On the robot's pick-up tool, a small optical sensor has to look past the magnet at the part. It hangs on a flat bracket beside the tool's round stem. Design what holds that bracket to the stem, so that a fitter can turn it to aim the sensor and then lock it.

The stem has a 28 mm seat, 17 mm long, between a lock nut above and a 32 mm shoulder below. The bracket is 6 mm thick. Its face stands 17 mm from the stem's axis, and its two holes for M4 x 12 screws are 38 mm apart, level with each other and centred on the stem. The locking screw has to be reached from the opposite side.

Sensor and bracket weigh about 0.1 kg, but the arm moves fast. Indoors, 2,000 a year.

A slit collar grips the seat at any angle and leaves no mark on it. It is a 48 x 34 x 16 mm block with a 28 mm bore, so it stands on the shoulder and stays 1 mm short of the seat's upper end.

A 4 mm slit opens one side only. An M4 screw from the front passes a clear hole in the near jaw and pulls on a thread in the far one.

The bracket's two screws enter the back face at ±19 mm. On the slit side, the locking thread runs right through the far jaw, so one tapped hole serves both: an M4 x 25 locking screw from the front and the bracket's screw from behind stop 3 mm apart. On the solid side the thread is 8 mm deep. At ±19 mm about 3 mm of metal is left beside the bore.

It is milled from 6061 bar; the load is too small to ask for more.

The model, in FreeCAD:

```python
"""Stem clamp. A slit collar; a screw from the front draws it onto the stem, and two from behind hold the bracket.

z runs down the stem's axis from the face of the robot's tool flange: the collar's top is at 119, the shoulder under it at 135. The front is -y.
"""

import math
import FreeCAD as App
import Part
from FreeCAD import Vector

LEAD = 0.5
PITCH = {3: 0.5, 4: 0.7, 5: 0.8, 6: 1, 8: 1.25, 10: 1.5, 12: 1.75}
TAP_DRILL = {3: 2.5, 4: 3.3, 5: 4.2, 6: 5, 8: 6.8, 10: 8.5, 12: 10.2}
CLEAR = {3: 3.4, 4: 4.5, 5: 5.5, 6: 6.6, 8: 9, 10: 11}


class STEM:
    seat = 28
    shoulder = 135


class CLAMP:
    half = 24
    deep = 17
    slit = 4
    corner = 2
    z = (119, STEM.shoulder)
    screws = 19
    thread = 8


def bore(d, start, end, spot):
    """A round hole along y, from start to end, at spot (x, z)."""
    x, z = spot
    way = math.copysign(1, end - start)
    return Part.makeCylinder(d / 2, abs(end - start), Vector(x, start, z), Vector(0, way, 0))


def tapped(m, start, end, spot, run_out=3):
    """A blind thread, drilled run_out pitches deeper."""
    drill_end = end + math.copysign(run_out * PITCH[m], end - start)
    return [bore(TAP_DRILL[m], start, drill_end, spot), bore(m, start, end, spot)]


CLAMP_MIDDLE = sum(CLAMP.z) / 2

c = CLAMP
solid_side, slit_side = (-c.screws, CLAMP_MIDDLE), (c.screws, CLAMP_MIDDLE)
top = c.z[0]
height = c.z[1] - c.z[0]

collar = Part.makeBox(2 * c.half, 2 * c.deep, height, Vector(-c.half, -c.deep, top))
collar = collar.makeFillet(c.corner, [e for e in collar.Edges if e.BoundBox.ZLength > height / 2])

# The stem's seat, with a lead-in chamfer at the top
seat = Part.makeCylinder(STEM.seat / 2, height, Vector(0, 0, top))
lead_in = Part.makeCone(STEM.seat / 2 + 2 * LEAD, STEM.seat / 2, 2 * LEAD, Vector(0, 0, top - LEAD))
collar = collar.cut(seat).cut(lead_in)

slit = Part.makeBox(c.half, c.slit, height, Vector(0, -c.slit / 2, top))
collar = collar.cut(slit)

screw_holes = [
    bore(CLEAR[4], -c.deep, 0, slit_side),
    bore(4, c.deep, 0, slit_side),
] + tapped(4, c.deep, c.deep - c.thread, solid_side)
for hole in screw_holes:
    collar = collar.cut(hole)

result = collar.removeSplitter()
Part.show(result)
```
